- Closes the wall of an oval cask above and below its door: three side by side above, three below, all alike. 900 a year.
- Heights from the door's mid-height; radii from the upright axis of the wall's front curve.
- Outer face: radius 357.8 mm at height 0, following a 919 mm arc inward as it rises. The piece runs from the opening's edge at 123 mm to the cask's end at 244 mm.
- Three equal pieces fill 36° and press edge to edge.
- A head's tongue, 5.8 mm thick, lies at 226 to 231.8 mm and reaches radius 315.5 mm. It needs 1.5 mm more to swell, and must be held up and down.
- Hoops press on the face at 125 to 144 mm and at 220 to 244 mm.
- A load of 200 N may stand on the head beside it.

At 121 mm long, the piece bows by only 121²/(8 × 919) = 2 mm. Steam bending is not worth doing for that: I saw the blank flat from oak, 4 mm over thickness because the face also curves by 2 mm across its width, and rout both curves. The grain still leaves the face by less than 4°.

The finished wall is 18 mm thick. Its edges are planes through the datum axis, 12° apart, so the hoops press the joints shut. That makes it 73 mm wide at the opening and 68 mm at the rim. The end at the opening is cut level.

A groove 6 mm high and 6 mm deep takes the tongue; its bottom is at radius 317 mm, which gives the 1.5 mm for swelling. Past the groove, the inside is bevelled to a rim 8 mm thick.

The model, in CadQuery:

```python
"""Short stave."""

from math import cos, radians, sin, sqrt
import cadquery as cq

WIDTH = 450
DEPTH = 350
HEIGHT = 488
DRAW_IN = 33
FLAT_ANGLE, FLAT_STAVES, RIM, RECESS = 18, 3, 8, 12  # half of a flat arc, and its staves
WALL = 18
CROZE = 6
OPENING_H = 246


def oval_arcs(length, width, angle):
    """Radii of the flat and the tight arcs of a four-centre oval, and their centres' y and x."""
    s, c = sin(radians(angle)), cos(radians(angle))
    between = (length - width) / 2 / (s + c - 1)
    tight = length / 2 - between * s
    return tight + between, tight, between * c, between * s


def sag(z, depth=0):
    """How far inside the bilge the wall lies at height z, at a depth under its face."""
    return BOW_R - sqrt((BOW_R - depth) ** 2 - z**2)


END, SILL = HEIGHT / 2, OPENING_H / 2
BOW_R = (END**2 + DRAW_IN**2) / (2 * DRAW_IN)
FLAT_R = oval_arcs(WIDTH, DEPTH, FLAT_ANGLE)[0]
FLAT_HALF = FLAT_ANGLE / FLAT_STAVES
CROZE_Z = END - RECESS
LEDGE_Z = CROZE_Z - CROZE
CROZE_INSET = sag(LEDGE_Z, WALL) - CROZE
radius = FLAT_R
start = -FLAT_HALF
end = FLAT_HALF
low = SILL
high = END

outer_mid = (low + high) / 2
inner_mid = (low + LEDGE_Z) / 2

result = (
    cq.Workplane("YZ")
    .moveTo(sag(low) - radius, low)
    .threePointArc((sag(outer_mid) - radius, outer_mid), (DRAW_IN - radius, high))
    .lineTo(DRAW_IN + RIM - radius, high)
    .lineTo(CROZE_INSET + CROZE - radius, CROZE_Z)
    .lineTo(CROZE_INSET - radius, CROZE_Z)
    .lineTo(CROZE_INSET - radius, LEDGE_Z)
    .lineTo(CROZE_INSET + CROZE - radius, LEDGE_Z)
    .threePointArc((sag(inner_mid, WALL) - radius, inner_mid), (sag(low, WALL) - radius, low))
    .close()
    .revolve(end - start, (0, 0, 0), (0, 1, 0))
    .rotate((0, 0, 0), (0, 0, 1), start)
)
```
